The nose reaches out from a laser emitter and carries the optics over the work. Its datum is where the level beam meets the vertical one. At x −268 it joins a front plate that spans z −120 to +66, with M6 clearance holes at (y ±46, z −80 and 38), 5 mm dowel holes at (±46, −20) and a 16 mm cable hole at (−20, −60). At x −63 it carries a mirror block, 130 wide from z −64 to +63, with M6 threads at (±46, −22 and 34) and 5 mm dowels at (±46, 6); block, head and microscope weigh about 8 kg. A lens unit, 52 wide, x −170 to −75 and z −45 to 26, hangs from the block's end by M4 threads at (±19, ±19) and goes in sideways. Leads enter from the block at z 48 (12 mm) and from below at x −84, y 42. Both sides get 2 mm covers, flush with the block. Yearly: 12.

The lens unit must go in sideways and both ends must stay in line, which suggests a frame open at its sides. I mill it from one aluminium block, half its width from each side, and powder-coat it outside.

It is 126 mm wide, so two 2 mm covers bring it to 130. Toward the emitter it deepens from 127 to 178 mm, which spreads the lower screws. The end walls are 12 mm, enough for M6 threads and dowels; top and chin are 8 mm. Window corners have 10.5 mm radii for a long cutter.

Without its covers the frame shears like two leaves, 181 mm long and 126 × 8. Under 8 kg they give 39 × 181³ / (12 × 69,000 × 5,376) = 0.05 mm, which alignment takes out.

The beam has a 25 mm bore. The lens unit's screws are counterbored from the block's side. Cable holes of 16, 12 and 8 mm serve the leads, and M3 threads in both sides take the covers.

CAD program (build123d, mm):

```python
"""Nose."""

from build123d import *

X, Y, Z = Vector(1, 0, 0), Vector(0, 1, 0), Vector(0, 0, 1)
CUT = Mode.SUBTRACT


def grid(us, vs):
    """All pairs; a single number stands for plus and minus itself."""
    both = lambda v: (-v, v) if isinstance(v, (int, float)) else v
    return [(u, v) for u in both(us) for v in both(vs)]


PITCH = {3: 0.5, 4: 0.7, 5: 0.8, 6: 1, 8: 1.25, 10: 1.5, 12: 1.75}
CLEAR = {3: 3.4, 4: 4.5, 5: 5.5, 6: 6.6, 8: 9, 10: 11, 12: 13}
COUNTERBORE = {3: 6.5, 4: 8, 5: 10, 6: 11, 8: 15}
BEAM_X = 1320
CASE_L = 1044
FRONT_T = 8
NOSE_X = (CASE_L + FRONT_T - BEAM_X, -63)
NOSE_W = 130
NOSE_TOP, NOSE_CHIN, NOSE_ROOT, NOSE_KINK = 63, -64, -115, -88
NOSE_SKIN, NOSE_END, NOSE_WALL = 2, 12, 8
NOSE_OUTLINE = [(NOSE_X[0], NOSE_ROOT), (NOSE_KINK, NOSE_CHIN), (NOSE_X[1], NOSE_CHIN), (NOSE_X[1], NOSE_TOP), (NOSE_X[0], NOSE_TOP)]
NOSE_SCREWS, NOSE_DOWELS = grid(46, (-80, 38)), grid(46, [-20])
BLOCK_SCREWS, BLOCK_DOWELS = grid(46, (-22, 34)), grid(46, [6])
NOSE_COVER_SCREWS, NOSE_COVER_SUNK = grid([NOSE_X[1] - 6], (-52, 47)), grid([NOSE_X[0] + 6], (-100, 52))
NOSE_WAY, LAMP_WAY, FILTER_WAY_Z = (-20, -60), (-84, 42), 48  # cable ways
FILTER_WAY = 12
EXPANDER_SCREWS = grid(19, 19)


def at(x=0, y=0, z=0, way=Z, across=None):
    """A place whose z points along way and whose x points across."""
    way = Vector(way)
    return Plane((x, y, z), x_dir=across or (Y if abs(way.X) > 0.99 else X - way * way.X), z_dir=way).location


def top(z, spots, way=1):
    """Places on a level face; side() and face() are the same for faces square to x and to y."""
    return [at(u, v, z, Z * way) for u, v in spots]


def side(x, spots, way=1):
    return [at(x, u, v, X * way) for u, v in spots]


def face(y, spots, way=1):
    return [at(u, y, v, Y * way) for u, v in spots]


CENTRE = [(0, 0)]


def rod(d, zs, places=(Location(),), mode=Mode.ADD):
    with Locations(*[p * Pos(0, 0, sum(zs) / 2) for p in places]):
        Cylinder(d / 2, abs(zs[1] - zs[0]), mode=mode)


def outline(points, r=0):
    shape = Face(Wire.make_polygon(points))
    return shape.fillet_2d(r, shape.vertices()) if r else shape


def prism(points, zs, plane=Plane.XY, mode=Mode.ADD, r=0):
    extrude(plane.offset(zs[0]) * outline(points, r), zs[1] - zs[0], dir=plane.z_dir, mode=mode)


def turned(profile, places=(Location(),), mode=Mode.ADD):
    """Revolves (diameter, z) points about z."""
    solid = Solid.revolve(outline([(d / 2, 0, z) for d, z in profile]), 360, Axis.Z)
    add([p * solid for p in places], mode=mode)


def drill(d, places, depth):
    rod(d, (-depth, 0), places, CUT)


def tap(m, places, depth):
    """A blind thread, drilled three pitches deeper."""
    core, floor = m - PITCH[m], -depth - 3 * PITCH[m]
    turned([(0, 0), (m, 0), (m, -depth), (core, -depth), (core, floor), (0, floor - 0.18 * core)], places, CUT)


def counterbore(m, places, depth, sunk):
    turned([(0, 0), (COUNTERBORE[m], 0), (COUNTERBORE[m], -sunk), (CLEAR[m], -sunk), (CLEAR[m], -depth), (0, -depth)], places, CUT)


with BuildPart() as part:
    half, (left, right) = NOSE_W / 2 - NOSE_SKIN, NOSE_X
    prism(NOSE_OUTLINE, (-half, half), Plane.XZ)
    window = [(left + NOSE_END, NOSE_ROOT + NOSE_END), (NOSE_KINK - 2, NOSE_CHIN + NOSE_WALL), (right - NOSE_END, NOSE_CHIN + NOSE_WALL), (right - NOSE_END, NOSE_TOP - NOSE_WALL), (left + NOSE_END, NOSE_TOP - NOSE_WALL)]
    prism(window, (-half, half), Plane.XZ, CUT, 10.5)
    drill(25, side(right, CENTRE), right - left)
    drill(16, side(left, [NOSE_WAY], -1), NOSE_END)
    drill(6, side(left, NOSE_SCREWS, -1), NOSE_END)
    drill(5, side(left, NOSE_DOWELS, -1) + side(right, BLOCK_DOWELS), NOSE_END)
    drill(CLEAR[6], side(right, BLOCK_SCREWS), NOSE_END)
    drill(FILTER_WAY, side(right, [(0, FILTER_WAY_Z)]), 2 * NOSE_END)
    counterbore(4, side(right, EXPANDER_SCREWS), NOSE_END, 4.5)
    drill(8, top(NOSE_CHIN + 20, [LAMP_WAY]), 40)
    for way in (-1, 1):
        tap(3, face(way * half, NOSE_COVER_SCREWS + NOSE_COVER_SUNK, way), 7.5)

result = part.part
```
